One shaft carries a drive screw at each end of a grain robot's left side and turns in a driven hub at its middle. Measured both ways from that middle, the hub (bore 14 H7, one 5 mm keyway) reaches to 44. A loose sleeve follows to 62, then the screw's two bushings, from 62 to 91 and from 325 to 354, each bored 14 for a 5 mm key. A 2.5 mm washer and an M12 lock nut, tightened to 40 N m, clamp the row; a domed cap leaves room to 375. The rear screw's keys sit 27 degrees clockwise of the hub's and the front screw's, seen from the rear. A jammed screw takes 27 N m and pushes sideways with 270 N at 208 from the middle. 300 a year.

The shaft must slide through the hub and all bushings, so it has one diameter, just under 14, between its threads. It is turned from 42CrMo4 and is 746 long.

The 14 mm section stops at 351.5, short of the last bushing's face at 354, so the nut clamps the row and not the shaft's own shoulder. A relief 9.4 across lets the thread run out. At 40 N m the nut pulls with about 40 / (0.2 x 0.012) = 16.7 kN, or 240 MPa there.

Keyways are 5 wide and 3 deep: one of 50 in the hub and one of 25 in each bushing, the rear pair turned by 27 degrees. The inner bushing's keyway is the weak place in bending. On the 11 mm core that it leaves, 270 N x 144.5 mm gives about 300 MPa without the sleeves' help, and the nut's pull adds 175. The jam's 27 N m also twists this core, with 103 MPa of shear, which makes about 510 MPa in all. That suits this steel, quenched and tempered.

The model, in build123d:

```python
"""Left shaft."""

import math
from build123d import *

LEFT, RIGHT = -1, 1
FRONT_PHASE = {LEFT: 101, RIGHT: 115}  # of a blade at the screw's middle, from upright toward outboard
REAR_PHASE = {LEFT: 128, RIGHT: 115}
SHAFT_D, SHAFT_PLAY, SHAFT_END, SHAFT_SHOULDER = 14, 0.03, 373, 351.5
SHAFT_THREAD = 12
RELIEF_D = 9.4
RELIEF_W = 3.5
KEY = 5
KEY_SEAT = 3
KEY_L = 25
HUB_KEY_L = 50
KEY_Y = (76, 338)


def polar(radius, degrees):
    return radius * math.cos(math.radians(degrees)), radius * math.sin(math.radians(degrees))


def profile(*points):
    """A half section (radius, height), to be revolved about z."""
    return Face(Wire.make_polygon([(r, 0, z) for r, z in points]))


def keyways(side):
    """(middle, length, angle) of each keyway in that side's shaft."""
    rear = side * (REAR_PHASE[side] - FRONT_PHASE[side])
    return [(0, HUB_KEY_L, 0), *((-y, KEY_L, 0) for y in KEY_Y), *((y, KEY_L, rear) for y in KEY_Y)]


side = LEFT

r, thread, relief = (SHAFT_D - SHAFT_PLAY) / 2, SHAFT_THREAD / 2, SHAFT_SHOULDER + RELIEF_W
end = [(r, SHAFT_SHOULDER - 0.5), (r - 0.5, SHAFT_SHOULDER), (RELIEF_D / 2, SHAFT_SHOULDER), (RELIEF_D / 2, relief), (thread, relief), (thread, SHAFT_END - 1.2), (thread - 1.2, SHAFT_END), (0, SHAFT_END)]
with BuildPart() as bar:
    revolve(profile(*((x, -z) for x, z in end[::-1]), *end), Axis.Z)
    for middle, length, angle in keyways(side):
        with BuildSketch(Plane((*polar(SHAFT_D / 2 - KEY_SEAT, angle), middle), x_dir=(0, 0, 1), z_dir=polar(1, angle))):
            SlotOverall(length, KEY)
        extrude(amount=KEY, mode=Mode.SUBTRACT)

result = bar.part
```
